Design the feed screw for a hand-held rubber extruder: 15 kg/h or more of uncured rubber (1.15 g/cm³) at 550 rpm, clockwise seen from the drive end. Zero is the front face of its thrust bearing, forward positive.

- Bearing 51102 (15 bore), -9 to 0; it takes 2 kN rearward.
- Plain bush, 15.04 bore, -19 to -9.
- Drive slot, 8.18 wide, -31 to -20. No thrust may reach it.
- Housing bore 24.5, from 1 to 6.
- Insulating ring, 6 to 20, bore 20.16. Its rear face stops the screw from running forward.
- Hardened liner, 15 to 149, bore 15. Feed opening on top, 27 long, centred at 60.
- Outlet nipple from 149, bore tapering from 15 to 10 over 10 mm. The flight mustn't touch it.

Rubber must not creep back to the bearing. Work torque is 5 N m, stall 16 N m, barrel 120 °C at most. We build 1,200 a year.

31CrMoV9 is turned, the flight chased like a worm, the tang milled, and the whole nitrided and ground. Clockwise drive needs a left-hand flight to push rubber forward.

The flight is 14.9 across with a 16 lead and seven turns. The channel is 3.7 deep to the end of the feed opening, then falls to 2.7 in the last turn to compress the rubber. That gives about 18 kg/h after back flow.

A plain journal 22 long runs its front 12.7 close in the liner and holds rubber back. The 8 mm groove after it gives the chasing tool a run-in. Its 7.5 core carries the torque: 193 MPa of shear at stall, so the shoulder has a 2 mm radius.

The 24 mm collar takes the thrust and stops 0.3 short of the ring. The flight ends 1.3 short of the nipple, so 1 is left with the screw right forward. An 8 mm tang slides in the drive slot.

CAD program (CadQuery, mm):

```python
"""Screw. Its origin is the collar's back face."""

from math import radians, tan
import cadquery as cq

FEED_X = 289
FLOOR_X = 220
RING_X = 235
FEED_L = 25
FEED_W = 9
THRUST_BALL_BEARING_H = 9  # height
LINER_SLOT = (FEED_L + 2, FEED_W + 2)  # it may go in 5 degrees off and still leave no ledge
SCREW_D, LEAD, TURNS, CREST, FLANK = 14.9, 16, 7, 1.6, 15  # left-hand flight
FEED_ROOT_D, TIP_ROOT_D = 7.5, 9.5  # the channel is 3.7 deep as far as the feed slot's end, and 2.7 in the last turn: depth ratio 1.37
RUN_IN, RUN_IN_R = 8, 2  # the groove that carries all the torque: 193 MPa of nominal shear at stall
SHANK_D, SHANK_L, COLLAR_D, END_PLAY = 14.97, 30, 24, 0.3
WASHER_SEAT_D, WASHER_SEAT_L = 15.01, 3.5  # k6
JOURNAL_L, SCREW_NOSE_L = 22, 4  # the flight stays clear of the nipple when the collar lies on the ring
TANG_AF, TANG_L = 8, 11
THRUST_X = FLOOR_X + THRUST_BALL_BEARING_H  # the collar's back face
COLLAR_L = RING_X - END_PLAY - THRUST_X
FLIGHT_START = COLLAR_L + JOURNAL_L + RUN_IN
FLIGHT_END = FLIGHT_START + TURNS * LEAD
RISE_START, RISE_END = FEED_X + LINER_SLOT[0] / 2 - THRUST_X, FLIGHT_END - LEAD

end, feed, tip, crest = FLIGHT_END + SCREW_NOSE_L, FEED_ROOT_D / 2, TIP_ROOT_D / 2, SCREW_D / 2
foot = CREST / 2 + (crest - feed + 0.5) * tan(radians(FLANK))

# one turn of the flight, which stands in the root
path = cq.Wire.makeHelix(LEAD, LEAD, crest, lefthand=True)
turn = (
    cq.Workplane("XZ")
    .polyline([(feed - 0.5, -foot), (crest, -CREST / 2), (crest, CREST / 2), (feed - 0.5, foot)])
    .close()
    .sweep(path, isFrenet=True)
    .rotate((0, 0, 0), (0, 1, 0), 90)
)

screw = (
    cq.Workplane("XY")
    .polyline([(FLIGHT_START, 0), (FLIGHT_END, 0), (FLIGHT_END, tip), (RISE_END, tip), (RISE_START, feed), (FLIGHT_START, feed)])
    .close()
    .revolve(360, (0, 0, 0), (1, 0, 0))
)
for k in range(TURNS + 1):
    screw = screw.union(turn.translate((FLIGHT_START + (k - 0.5) * LEAD, 0, 0)))
screw = screw.intersect(
    cq.Workplane("YZ", origin=(FLIGHT_START, 0, 0)).circle(COLLAR_D).extrude(TURNS * LEAD)
)

shank = (
    cq.Workplane("XY")
    .moveTo(-SHANK_L, 0)
    .lineTo(FLIGHT_START, 0)
    .lineTo(FLIGHT_START, feed)
    .lineTo(FLIGHT_START - RUN_IN + RUN_IN_R, feed)
    .tangentArcPoint((FLIGHT_START - RUN_IN, feed + RUN_IN_R), relative=False)
    .lineTo(FLIGHT_START - RUN_IN, crest)
    .lineTo(COLLAR_L, crest)
    .lineTo(COLLAR_L, COLLAR_D / 2)
    .lineTo(0, COLLAR_D / 2)
    .lineTo(0, WASHER_SEAT_D / 2)
    .lineTo(-WASHER_SEAT_L, WASHER_SEAT_D / 2)
    .lineTo(-WASHER_SEAT_L, SHANK_D / 2)
    .lineTo(1 - SHANK_L, SHANK_D / 2)
    .lineTo(-SHANK_L, SHANK_D / 2 - 1)
    .close()
    .revolve(360, (0, 0, 0), (1, 0, 0))
)
nose = (
    cq.Workplane("XY")
    .polyline([(FLIGHT_END, 0), (end, 0), (end, tip - 1.5), (end - 1.5, tip), (FLIGHT_END, tip)])
    .close()
    .revolve(360, (0, 0, 0), (1, 0, 0))
)
tang = (
    cq.Workplane("YZ", origin=(-SHANK_L, 0, 0))
    .rarray(TANG_AF + SHANK_D, 1, 2, 1)
    .rect(SHANK_D, SHANK_D)
    .extrude(TANG_L)
)

result = screw.union(shank).union(nose).cut(tang)
```
